The left side of our packaging machine's cabinet is a single 1 mm stainless skin, with a service hatch hung on it. The hatch weighs about 1.5 kg and swings through 180°, and the skin alone is too soft to carry its hinge. Please design the piece that backs the skin there.

Measure across from the rear edge of the hatch opening. The hinge's fixed leaf lies on the outside of the skin, from 15.5 to 35 mm, and is 200 mm high, from 255 to 455 mm above the floor. Louvres start at 90 mm. The frame's rails cross behind the skin below 178 mm and above 609 mm. About 50 mm is free inward. The cabinet is damp and gets wiped down. Nothing may show outside. We need 600 a year.

The hatch's weight tries to bend the skin out of its plane along the hinge, so the piece needs depth inward and a flat face behind the leaf.

A folded angle gives both. One 20 mm leg lies on the skin, from 15 to 35 mm. The bend's 4 mm outer radius leaves it flat from 15 to 31 mm, so it backs 15.5 mm of the leaf's 19.5 mm width; the last 4 mm lie behind the bend. The other stands 20 mm inward, well inside the 50 mm available. In 2 mm sheet the angle has a second moment of about 2900 mm⁴, against 1.7 mm⁴ for the same 20 mm strip of skin.

It is 424 mm long and runs almost from rail to rail, with 3.5 mm free at each end of the 431 mm gap. The load therefore spreads well beyond the 200 mm hinge.

The material is stainless 304, like the skin, so it can be spot-welded from inside and will not rust in the damp. A laser-cut strip with one fold, 2 mm inner radius, needs no holes.

CAD program (build123d, mm):

```python
"""Hinge stiffener.

The origin is the bend's outer corner at mid-length: on the skin's inner face, 35 mm from the rear edge of the hatch opening and 393.5 mm above the floor.
x runs toward the opening, y down and z inward.
"""

from build123d import *

STIFFENER_L, STIFFENER_LEG, STIFFENER_T = 424, 20, 2


def profile(points, plane=Plane.XY):
    """A closed outline; a third number rounds that corner."""
    with BuildSketch(plane) as outline:
        flat = [p[:2] for p in points]
        clockwise = sum((b[0] - a[0]) * (b[1] + a[1]) for a, b in zip(flat, flat[1:] + flat[:1])) > 0
        Polygon(*(flat[::-1] if clockwise else flat), align=None)
        for x, y, radius in (p for p in points if len(p) == 3):
            fillet(outline.vertices().sort_by_distance((x, y, 0))[0], radius)
    return outline.sketch


def beside(points, distance):
    """The polyline that runs at a distance to the left of points."""
    points = [Vector(p) for p in points]
    normals = [(b - a).normalized().rotate(Axis.Z, 90) for a, b in zip(points, points[1:])]
    return [tuple(p + (a + b) * (distance / (1 + a.dot(b))))[:2] for p, a, b in zip(points, normals[:1] + normals, normals + normals[-1:])]


def folded(points, thickness, radius, plane=Plane.XY):
    """The section of a sheet with one face through points, the outside of its first bend. A third number gives a bend its own inner radius."""
    line = [p[:2] for p in points]
    lefts = [(Vector(b) - a).cross(Vector(c) - b).Z > 0 for a, b, c in zip(line, line[1:], line[2:])]
    radii = [p[2] if len(p) == 3 else radius for p in points[1:-1]]

    def face(run, outside):
        return [run[0], *((*p, r + thickness * (left == outside)) for p, r, left in zip(run[1:-1], radii, lefts)), run[-1]]

    return profile(face(line, lefts[0]) + face(beside(line, thickness if lefts[0] else -thickness), not lefts[0])[::-1], plane)


with BuildPart() as part:
    extrude(folded([(0, STIFFENER_LEG), (0, 0), (STIFFENER_LEG, 0)], STIFFENER_T, STIFFENER_T, Plane.XZ), STIFFENER_L / 2, both=True)

result = part.part
```
